Keep rain out of a rover's equipment bay where the deck closes it; the target is IP54. The deck is a flat plate, 914 × 504 mm with 6 mm corners, and it lies centred over an 870 × 460 mm opening. The opening is framed by steel tubes whose upper edges are rounded to 5 mm.

Sixteen M4 screws hold the deck, all 8 mm in from its edge: at ±82, ±246 and ±410 mm along each long side, and at ±82 mm along each short side. Under every screw stands a nut flange, 9 mm across and 1 mm high, and the deck comes to rest on these. The deck is lifted off for service, and the seal must come away with it. 40 a year.

The nut flanges fix the gap at 1 mm, so the screws cannot crush the seal. A soft foam 1.5 mm thick is then squeezed by a third, enough to follow a coated, slightly uneven frame.

The gasket is a ring with the deck's own outline, 914 × 504 mm, and a band 16 mm wide. Its inner edge lies 6 mm outside the opening. That is past the tubes' 5 mm edge radius, so the whole band bears on flat steel.

The screws run along the middle of the band. Each has a 10 mm hole, which clears the 9 mm flange and leaves 3 mm of foam on either side, so the seal is unbroken inside the screws as well as outside.

For 40 pieces a year a cutting die would not pay, so the ring is laser-cut in one piece. Self-adhesive foam sticks to the deck and lifts off with it.

The model, in build123d:

```python
"""Deck gasket."""

from build123d import *

LENGTH = 970
WIDTH = 560
TUBE_W = 50
BAY_L, BAY_W = LENGTH - 2 * TUBE_W, WIDTH - 2 * TUBE_W
DECK_LAP = 22
DECK_EDGE = 8
DECK_R = 6
GASKET_W = 16
GASKET_T = 1.5
DECK_L = BAY_L + 2 * DECK_LAP
DECK_W = BAY_W + 2 * DECK_LAP
DECK_PITCH = 164
DECK_XS, DECK_YS = ([(k - (count - 1) / 2) * DECK_PITCH for k in range(count)] for count in (6, 2))
DECK_HOLES = [(x, s * (DECK_W / 2 - DECK_EDGE)) for s in (1, -1) for x in DECK_XS] + [(s * (DECK_L / 2 - DECK_EDGE), y) for s in (1, -1) for y in DECK_YS]


def rounds(places, d, z0, z1, mode=Mode.SUBTRACT):
    """Holes, or with Mode.ADD bosses, along Z from z0 to z1."""
    with Locations(*[(x, y, (z0 + z1) / 2) for x, y in places]):
        Cylinder(d / 2, abs(z1 - z0), mode=mode)


def rounded(x, y, r, z=0):
    with BuildSketch(Plane.XY.offset(z)) as outline:
        RectangleRounded(x, y, r)
    return outline.sketch


GASKET_HOLE = 10

with BuildPart() as gasket:
    extrude(rounded(DECK_L, DECK_W, DECK_R), GASKET_T)
    extrude(rounded(DECK_L - 2 * GASKET_W, DECK_W - 2 * GASKET_W, DECK_R), GASKET_T, mode=Mode.SUBTRACT)
    rounds(DECK_HOLES, GASKET_HOLE, 0, GASKET_T)

result = gasket.part
```
